- Picks up the air's total pressure ahead of an unmanned aircraft's nose, for its speed measurement.
- Points straight forward in flight at up to 45 m/s, in rain and sun.
- Datum: the probe's rear end, on its axis.
- Bonded into a nose socket with a 20.1 mm bore, 80 mm deep. The socket's floor has a 6 mm hole on the axis.
- A hose nipple with a plain 5.9 mm shank comes through that hole and is bonded 10 mm into the probe's rear.
- The opening must stand at least 100 mm ahead of the socket, clear of the nose's disturbed air.
- Ground handling: allow 100 N sideways at the tip.
- 30 a year.

This is a straight pressure pipe that also has to survive a knock. I turn it from thick-walled 6061-T6 tube with a 6 mm bore. Drilling that bore through 195 mm of solid bar would be over 30 diameters deep; the tube brings it ready made, and it fits the nipple's 5.9 mm shank.

The outside is 20 mm, to suit the socket. Of the 195 mm length, 80 mm is bonded in and 115 mm stands free. The first 45 mm tapers to a 10 mm face round the opening. A 1 mm chamfer at the rear leads it into the glue.

A 100 N push at the tip gives 11.5 N m at the socket. Over 779 mm³ that is 15 MPa, so the wall has ample strength. White paint protects the free 115 mm; the bonded 80 mm stays bare, for the glue and because the socket leaves only 0.05 mm a side.

In a bore without a drain, rain could run back and block the nipple, and the aircraft would then read a false speed. So a 1.5 mm hole lets the water out on the underside, 25 mm ahead of the rear end and 15 mm ahead of the nipple. It has a sixteenth of the bore's area, and the air it leaks lowers the speed reading by less than 1%. It is drilled through socket and probe together once the glue has cured, so the holes line up and no glue closes them. I ask the socket's designer for the same 1.5 mm hole, 25 mm ahead of the socket's floor, where it comes out just ahead of the nose's skin.

CAD program (FreeCAD, mm):

```python
"""Probe. Z runs aft from the opening and X down; the brief's datum, the rear end, is at z = 195."""

import FreeCAD as App
import Part
from FreeCAD import Vector


def turned(profile):
    """The solid of a profile of (radius, z) points about Z."""
    points = [Vector(r, 0, z) for r, z in profile]
    face = Part.Face(Part.makePolygon(points + points[:1]))
    return face.revolve(Vector(0, 0, 0), Vector(0, 0, 1), 360)


PROBE_D, PROBE_BORE, PROBE_L = 20, 6, 195
DRAIN_D, DRAIN_AHEAD = 1.5, 25  # ahead of the rear end; drilled together with the socket, after bonding
PROBE_PROFILE = [(PROBE_BORE / 2, 0), (5, 0), (PROBE_D / 2, 45), (PROBE_D / 2, PROBE_L - 1), (PROBE_D / 2 - 1, PROBE_L), (PROBE_BORE / 2, PROBE_L)]

probe = turned(PROBE_PROFILE)
# from the bore out through the underside
drain = Part.makeCylinder(DRAIN_D / 2, PROBE_D, Vector(0, 0, PROBE_L - DRAIN_AHEAD), Vector(1, 0, 0))
probe = probe.cut(drain)

result = probe
Part.show(result)
```
